- Slanting support for the top bar of a tubular guard on a towed sea platform.
- Datum: the point where its axis meets the flat, level top of a 31.75 mm square side rail.
- Its axis meets the level underside of the top bar 160 mm forward, 28 mm inboard and 227 mm up. That bar is also 31.75 mm square, with 3 mm corner radii, and runs athwartships.
- Both neighbours are 316 and welded.
- A boat hook pulls the top bar with 500 N in any direction; two such supports share it. Two struts also brace the bar forward to the guard's front rail.
- Constant spray.
- Needed: 10 a year.

Both ends land on level faces, so the two cuts are parallel: mitres of 35.6 degrees on a tube 279 mm long on its axis. A saw makes them at one setting.

I choose round 316 tube, 25.4 × 1.6 mm. Because the stay also leans 28 mm sideways, a square tube would have to be twisted to suit both neighbours; a round one needs only the mitre. Cut at this angle its footprint is 31 mm long, which just fits the 31.75 mm width of the top bar. Its front and rear edges lie over the bar's rounded corners, where the weld fills a gap of up to 1.6 mm. A 31.75 mm tube would give 39 mm and overhang it.

The worst pull is sideways, 250 N with both ends welded: 250 × 279 / 2 = 35 N m, about 52 MPa. Against a pull fore and aft or upward, struts and stays brace each other, and the stay is loaded mainly along its length.

Welding shuts both ends, so a 3 mm hole through one wall, 50 mm up, lets the hot air out. Left open, it also lets spray in, and about 19 ml of salt water would stand below it and pit the tube from inside. So once both ends are welded and cool, a spot of TIG weld closes the hole, before the frame is pickled, and neither spray nor acid gets in. The model shows the tube as it goes to the welder, with the hole open.

The model, in CadQuery:

```python
"""Cage stay. Its origin is the datum on the side rail, but z runs up along the slanting tube; the constants are in the platform's level axes."""

import math

import cadquery as cq

POLE_Z = 350
SQ = 31.75
TUBE_WALL = 1.6
BAR_D = 25.4
ROOT_D = 50.8
RAIL_X, RAIL_Z = 290, POLE_Z + ROOT_D / 2 + SQ / 2
RAIL_TOP = RAIL_Z + SQ / 2
RIDGE_Y = 720
RIDGE_Z = 650
STRUT_X, STAY_Y = 262, 880  # x where the stay meets the top bar (the ridge), and y where it stands on the side rail
VENT_D, VENT_AT = 3, 50  # lets the hot air out of a tube that is welded shut; a spot of TIG weld then closes it
Z = cq.Vector(0, 0, 1)


def vent(width):
    return (
        cq.Workplane("XZ", origin=(0, -width / 2, VENT_AT))
        .circle(VENT_D / 2)
        .extrude(-2 * TUBE_WALL)
    )


def round_tube(d, wall, length):
    return cq.Workplane("XY").circle(d / 2).circle(d / 2 - wall).extrude(length)


STAY_ENDS = ((RAIL_X, STAY_Y, RAIL_TOP), (STRUT_X, RIDGE_Y, RIDGE_Z - SQ / 2))


def slant(ends, normal):
    """Length and mitre of a tube between two parallel faces."""
    run = cq.Vector(*ends[1]) - cq.Vector(*ends[0])
    return run.Length, run.getAngle(normal)


def mitred_tube(length, mitre):
    rise = BAR_D * math.tan(mitre)
    between_mitres = (
        cq.Workplane("XZ")
        .polyline([(-BAR_D, -rise), (BAR_D, rise), (BAR_D, length + rise), (-BAR_D, length - rise)])
        .close()
        .extrude(BAR_D, both=True)
    )
    return (
        round_tube(BAR_D, TUBE_WALL, length + 2 * BAR_D)
        .translate((0, 0, -BAR_D))
        .intersect(between_mitres)
        .cut(vent(BAR_D))
    )


result = mitred_tube(*slant(STAY_ENDS, Z))
```
